In the gearbox of a vacuum cleaner's brush roller, one gear must carry the drive from a small pinion across to the output wheel. It turns on a fixed 2 mm steel pin between two faces 7.7 mm apart. Heights below are from the first face.

- Driver: 13 teeth, module 0.6, 20 degrees, profile shift +0.25, 14.7 mm away, teeth from 2.55 to 7.55 mm.
- On the driver's shaft also sits a wheel of 22.5 mm diameter, from 0.15 to 2.55 mm. Keep clear of it.
- Output wheel: 36 teeth, shift -0.25, 21.3 mm away, teeth from 2.75 to 7.25 mm. It must turn at 13/36 of the driver's speed.

The output carries 0.05 N m at 1,030 rpm, and 0.15 N m for a second when hair jams the roller. The box is greased but dust gets near it. We use 50,000 a year, and it should run quietly.

Both centre distances suit 36 teeth with a profile shift of -0.25, the same teeth as the output wheel's. Acetal, injection moulded, runs quietly on a steel pin with little grease.

The teeth are 4.5 mm wide and lie at the far end, where both neighbours' teeth are. With the output wheel they share 4.2 mm. The jam load is 0.15 N m / 10.65 mm = 14 N, which gives about 17 MPa at the tooth root with a form factor of 0.33. Acetal stands that, even though an idler's teeth are bent both ways.

The rest of the 7.7 mm is bridged by a slim boss, 5 mm across, which brings the gear to 7.4 mm and leaves 0.3 mm of end play. The driver's large wheel comes within 3.45 mm of the pin's axis, so the boss passes it by 0.95 mm; a fatter one would rub.

Between boss and rim the web is cored to 2.2 mm, so the gear cools evenly and stays round. The bore is 2.1 mm.

CAD program (CadQuery, mm):

```python
"""Idler gear, drawn from its toothed end: z = 0 lies at the brief's height of 7.55 mm, and z points to the first face."""

import math
import cadquery as cq

DRAFT = 0.6
MODULE = 0.6
WHEEL_TEETH = 36
SHIFT = 0.25
BACKLASH = 0.12
LAST_W = 4.5
LEVEL = 2.9
ROOT_ROUND = 0.15
LONG_CLUSTER_L = LEVEL + LAST_W
PIN_D = 2


def polar(radius, degrees):
    return radius * math.cos(math.radians(degrees)), radius * math.sin(math.radians(degrees))


def gear_outline(teeth, shift, root_round=ROOT_ROUND):
    """Involute teeth of 20 degrees, the first on +x; each flank is one arc, and so is each root."""
    pitch = MODULE * teeth / 2
    base, tip, root = pitch * math.cos(math.radians(20)), pitch + MODULE * (1 + shift), pitch - MODULE * (1.25 - shift)
    involute = lambda r: math.sqrt((r / base) ** 2 - 1) - math.acos(base / r)
    thick = MODULE * (math.pi / 2 + 2 * shift * math.tan(math.radians(20))) - BACKLASH / 2
    half = lambda r: math.degrees(thick / (2 * pitch) + involute(pitch) - involute(max(r, base)))
    low, mid = root + root_round, (root + 2 * tip) / 3 - 0.1
    outline = cq.Workplane("XY").moveTo(*polar(low, -half(low)))
    for k in range(teeth):
        angle = 360 * k / teeth
        outline = (
            outline
            .threePointArc(polar(mid, angle - half(mid)), polar(tip, angle - half(tip)))
            .lineTo(*polar(tip, angle + half(tip)))
            .threePointArc(polar(mid, angle + half(mid)), polar(low, angle + half(low)))
            .threePointArc(polar(root, 360 * (k + 0.5) / teeth), polar(low, 360 * (k + 1) / teeth - half(low)))
        )
    return outline.close()


def cored_web(inner, web, width):
    return (
        cq.Workplane("XZ")
        .polyline([(inner, web), (8.2, web), (8.3, width + 1), (inner - 0.1, width + 1)])
        .close()
        .revolve(360, (0, 0, 0), (0, 1, 0))
    )


gear = gear_outline(WHEEL_TEETH, -SHIFT).extrude(LAST_W)
gear = gear.union(cq.Workplane("XY", origin=(0, 0, LAST_W)).circle(5 / 2).extrude(LEVEL, taper=DRAFT))
gear = gear.cut(cored_web(3, 2.2, LAST_W))
gear = gear.cut(cq.Workplane("XY").circle((PIN_D + 0.1) / 2).extrude(LONG_CLUSTER_L))

result = gear
```
